Inside each leg of a mobile robot, a shaft carries wheel drive from one bevel gear to another. It runs in a tube that turns independently. Datum: the point where its axis crosses the next shaft's; the crossing at the other end lies 294 mm away. Both ends are alike.

- Gear: 15 mm bore, keyway for a 5 × 5 × 14 key, seated from 18 to 32 mm from the crossing. It must slide on from the end and be held against moving outward.
- Bearing: 15 × 24 × 5, from 32 to 37 mm.
- Between the bearings the tube's bore is 19 mm.
- Nothing may come nearer to a crossing than 12 mm.
- Torque: 32 Nm in either direction, when one wheel takes the whole drive, at up to 90 rpm.
- Enclosed and greased.
- Quantity: 30 a year.

With 19 mm of bore to run in, 16 mm bright C45 bar serves as it comes: it leaves 1.5 mm all round, and only the ends need turning. The step down to 15 mm forms a shoulder just behind each bearing.

The bearing seats are 15.01 mm for a light press. The gear seats are 14.97 mm, so the gears slide on. Each keyseat is 3 mm deep and open to the shaft's end, which lets key and gear go on endwise once the shaft is in its tube. A circlip in a 14.3 mm groove holds each gear. The groove lies outboard of the key, so no torque passes through it.

The weakest twisted section is under the key. Counting only a 12 mm round core there, 32 Nm gives 16 × 32,000 / (π × 12³) = 94 MPa, well within C45. The shaft is 264 mm long and ends 15 mm from each crossing.

The part in OpenSCAD (millimetres):

```openscad
// Leg shaft.

$fn = 96;

LEAD = 0.5;  // lead-in chamfer
SLIP = 0.03;  // what a sliding fit takes off a shaft to 20 across
TIGHT = 0.008;  // interference of a bearing ring on its shaft (k5)
LEG_R = 294;
B6802 = [15, 24, 5];

// SMALL_KEY
key_w = 5;
key_h = 5;
key_length = 14;
key_depth = 3;
RUN_OUT = 8;  // the keyseat is open to the shaft's end

// DIN 471
clip_groove = 14.3;
clip_t = 1;

// DRIVE_MITRE: the gear at each end of this shaft
gear_bore = 15;
gear_front = 18;  // front and back count from the apex
gear_back = 32;
SHAFT_D = 16;

slid_r = (gear_bore - SLIP) / 2;
journal_r = (B6802[0] + TIGHT) / 2;
groove = gear_front - clip_t - 0.1;
tip = gear_front - clip_t - 2;
shoulder = gear_back + B6802[2] + 0.5;

// A shaft's end from the apex on: tip, circlip groove, gear seat, bearing seat
DRIVE_END = [
    [0, tip],
    [slid_r - LEAD, tip],
    [slid_r, tip + LEAD],
    [slid_r, groove],
    [clip_groove / 2, groove],
    [clip_groove / 2, gear_front],
    [slid_r, gear_front],
    [slid_r, gear_back],
    [journal_r, gear_back],
    [journal_r, shoulder],
    [SHAFT_D / 2, shoulder],
];

// The same corners, met from the other end of that span
function mirrored(span, corners) =
    [for (i = [len(corners) - 1 : -1 : 0]) [corners[i][0], span - corners[i][1]]];

// Middle and length of a keyseat
slot_z = (gear_front + gear_back) / 2 - (RUN_OUT / 2 - 0.3);
slot_length = key_length + RUN_OUT;

module keyseat(z) {
    translate([gear_bore / 2 - key_depth, 0, z])
        rotate([90, 0, 90])
            linear_extrude(key_h)
                hull()
                    for (side = [-1, 1])
                        translate([0, side * (slot_length - key_w) / 2])
                            circle(d = key_w);
}

difference() {
    rotate_extrude()
        polygon(concat(DRIVE_END, mirrored(LEG_R, DRIVE_END)));
    for (z = [slot_z, LEG_R - slot_z])
        keyseat(z);
}
```
